- Keeps rain and dust out of the open top of a gear lever's tower.
- Datum: the tower's rim, 47 mm across. A groove 44 mm across lies 7 to 10 mm below it.
- A 12 mm painted steel bar rises through the middle and pivots 34 mm below the rim. It tilts 10° fore and aft and 6° sideways.
- The bar is straight up to 28 mm above the rim, where it starts to bend.
- It should add only a few newtons to the driver's effort.
- Oil mist from a gearbox at 100 °C, washing, outdoor use.
- Pushed on by hand over the bar; 1,500 a year.

Sealing wants thick rubber and movement wants thin, so the boot has both. The neck has a 10 mm hole, stretched 20% over the bar, and a wall of 3.75 mm that keeps it gripping. Below it one fold, 39 mm across with a 1.2 mm wall, lets the neck travel about 10 mm sideways when the lever is in gear.

At the tower the skirt is 3 mm thick. A bead inside it, 41.8 mm across, sits stretched in the 44 mm groove. The whole boot ends 18 mm above the rim, on the straight part of the bar.

Nitrile rubber stands the oil, but plain nitrile fails the outdoor use: ozone cracks it where it stays stretched, as the neck does by 20%. So the boot is made of nitrile blended with PVC, which stands both oil and ozone. It is moulded in two halves round a core. To come off, the 28 mm waist must stretch over the core's 36.6 mm fold, about 30%, which the thin wall allows. The pull on the lever should be about 4 N; that is an estimate to be tested.

The part in FreeCAD (millimetres):

```python
"""Boot, of nitrile rubber blended with PVC, against oil and ozone. A thin fold lets the thick neck, which grips the lever, follow it."""

import math

import FreeCAD as App
import Part
from FreeCAD import Vector

TOWER_D = 47
BOOT_D, BOOT_SKIRT, BOOT_WALL, FOLD_D, FOLD_WALL, WAIST_D, BOOT_NECK_D, BOOT_H = 53, 14, 2.5, 39, 1.2, 30.5, 17.5, 18
BOOT_HOLE = 10
BEAD_HOLE = 41.8
BEAD_W = 3
BEAD_Z = -10


def turned(points, radii):
    """Revolve a profile about Z; radii round its corners between the first and last point."""
    corners = [Vector(x, 0, z) for x, z in points]
    edges = []
    last = corners[0]
    for before, corner, after, radius in zip(corners, corners[1:], corners[2:], radii):
        if radius == 0:
            edges.append(Part.LineSegment(last, corner).toShape())
            last = corner
            continue
        back = (before - corner).normalize()
        ahead = (after - corner).normalize()
        half_angle = back.getAngle(ahead) / 2
        setback = radius / math.tan(half_angle)
        start = corner + back * setback
        middle = corner + (back + ahead).normalize() * (radius / math.sin(half_angle) - radius)
        end = corner + ahead * setback
        edges.append(Part.LineSegment(last, start).toShape())
        edges.append(Part.Arc(start, middle, end).toShape())
        last = end
    edges.append(Part.LineSegment(last, corners[-1]).toShape())
    edges.append(Part.LineSegment(corners[-1], corners[0]).toShape())
    return Part.Face(Part.Wire(edges)).revolve(Vector(0, 0, 0), Vector(0, 0, 1), 360)


def boot_room(past):
    """The boot's inside, run on past hem and neck; z = 0 lies on the tower's top."""
    rim, bead, waist, fold, neck = TOWER_D / 2, BEAD_HOLE / 2, WAIST_D / 2 - FOLD_WALL, FOLD_D / 2 - FOLD_WALL, BOOT_HOLE / 2
    low, high = -BOOT_SKIRT - past, BOOT_H + past
    points = [(0, low), (rim, low), (rim, BEAD_Z + 0.2), (bead, BEAD_Z + 0.2), (bead, BEAD_Z + BEAD_W), (rim, BEAD_Z + BEAD_W), (rim, 0), (rim - 2, 0), (rim - 3, 1.5),
              (waist, 2), (waist, 6.2), (fold, 8.7), (fold, 9.8), (neck, 12.7), (neck, high), (0, high)]
    return turned(points, [0.7 if 1 < z < BOOT_H else 0 for _, z in points[1:-1]])


skirt, waist, fold, neck = BOOT_D / 2, WAIST_D / 2, FOLD_D / 2, BOOT_NECK_D / 2
outside = [(0, -BOOT_SKIRT), (skirt, -BOOT_SKIRT), (skirt, 0), (skirt - 3, BOOT_WALL), (waist, 3.1), (waist, 5.5), (fold, 8), (fold, 10.8),
           (neck, 13.1), (neck, BOOT_H), (0, BOOT_H)]
boot = turned(outside, [1.2, 3, 3, 0.8, 0.8, 1.9, 1.9, 0.8, 1.5]).cut(boot_room(1))

result = boot
Part.show(result)
```
